A tilting shoe bin hangs on two pins. Each pin is held by a socket in the cabinet's side, and that socket is wanted here. Heights are from the side's inner face.

- The side is MDF with a blind bore 15 mm across and 12.5 mm deep.
- The pin's 12 mm journal ends in a shoulder that must seat 2 mm above the face. Below it a hexagon, 7.5 mm across flats, reaches 3 mm further.
- A 3.5 × 16 mm wood screw through the pin clamps it to this part. Its place is fixed: the head's top is 4 mm above the face, the tip 12 mm below.
- The bin's bracket turns beside the side, its flat face 3 mm above the side's, and may drift against this part.
- Load: 160 N across the pin, 6 mm above the face.
- It is fitted at the factory and must not work loose or turn.
- 120,000 a year.

The load tries to lever the part out of soft board, so it uses the bore's full useful depth: a shank 12 mm long. The board then sees about 6 MPa at the worst edge.

It is moulded in acetal, which slides well against the bracket. The shank tapers from 15.3 to 15.0 mm and is pressed in. Eight small ribs stand about 0.4 mm into the board at the top and stop it turning when the screw is driven.

A flange, 20 mm across and 2 mm thick, seats the pin's shoulder and leaves the bracket 1 mm of float. Its hexagonal pocket is 7.7 mm across flats and 3.2 mm deep, so the shoulder lands before the hexagon bottoms.

The screw bites into a 7 mm boss with a tapered pilot of 2.5 to 2.8 mm. The space round the boss is cored out from below, which keeps the walls near 2 mm and the shank round. Only the ring round the pocket is thicker, 3.2 to 3.8 mm, and it sets the cooling time. Pocket and core both leave the mould in a straight pull.

CAD program (CadQuery, mm):

```python
"""Pivot socket. Cored from below, round a boss for the pivot's screw."""

import math

import cadquery as cq

FLANGE_D = 20
FLANGE_T = 2
SHANK_L, SHANK_WALL, SHANK_TIGHT = 12, 2, 0.3  # the socket is pressed so deep into the side
CRUSH_RIBS, CRUSH_R, CRUSH_BITE = 8, 0.6, 0.4  # round the shank; each stands so far into the board
SOCKET_D, BOSS_D, BOSS_PILOT, BOSS_L = 15, 7, 2.8, 8.5  # the pivot's screw bites into the socket's boss
KEY_AF, KEY_PLAY, KEY_L, LEAD_IN = 7.5, 0.2, 3, 0.5
TAPER = 0.15  # the draft, on the radius


def turned(*outline):
    """A round piece from its outline of (radius, z)."""
    return cq.Workplane("XZ").polyline(outline).close().revolve(360, (0, 0, 0), (0, 1, 0))


def flanged_shank(d, flange_d, flange_t):
    """Its ribs bite into a bore in the side. z = 0 is the side's inner face."""
    r = (d + SHANK_TIGHT) / 2
    shank = turned(
        (0, -SHANK_L), (r - TAPER, -SHANK_L), (r, 0), (flange_d / 2, 0), (flange_d / 2, flange_t), (0, flange_t)
    )
    shank = shank.faces("<Z").edges().chamfer(LEAD_IN)
    rib_l = SHANK_L - LEAD_IN
    rib = turned((0, -rib_l), (CRUSH_R - TAPER, -rib_l), (CRUSH_R, 0), (0, 0)).val()
    ribs = (
        cq.Workplane("XY")
        .polarArray(d / 2 + CRUSH_BITE - CRUSH_R, 0, 360, CRUSH_RIBS)
        .eachpoint(lambda loc: rib.moved(loc))
    )
    return shank.union(ribs)


boss, bore, roof = BOSS_D / 2, SOCKET_D / 2 - SHANK_WALL, BOSS_L - SHANK_L
core = turned((boss, -SHANK_L), (bore + TAPER, -SHANK_L), (bore, roof), (boss + TAPER, roof))
key = (
    cq.Workplane("XY", origin=(0, 0, FLANGE_T))
    .polygon(6, (KEY_AF + KEY_PLAY) / math.cos(math.pi / 6))
    .extrude(-KEY_L - KEY_PLAY)
)
pilot = turned((0, -SHANK_L), (BOSS_PILOT / 2 - TAPER, -SHANK_L), (BOSS_PILOT / 2, 0), (0, 0))

socket = flanged_shank(SOCKET_D, FLANGE_D, FLANGE_T).cut(core).cut(key)
socket = socket.faces(">Z").edges("%LINE").chamfer(LEAD_IN)
socket = socket.cut(pilot)

result = socket
```
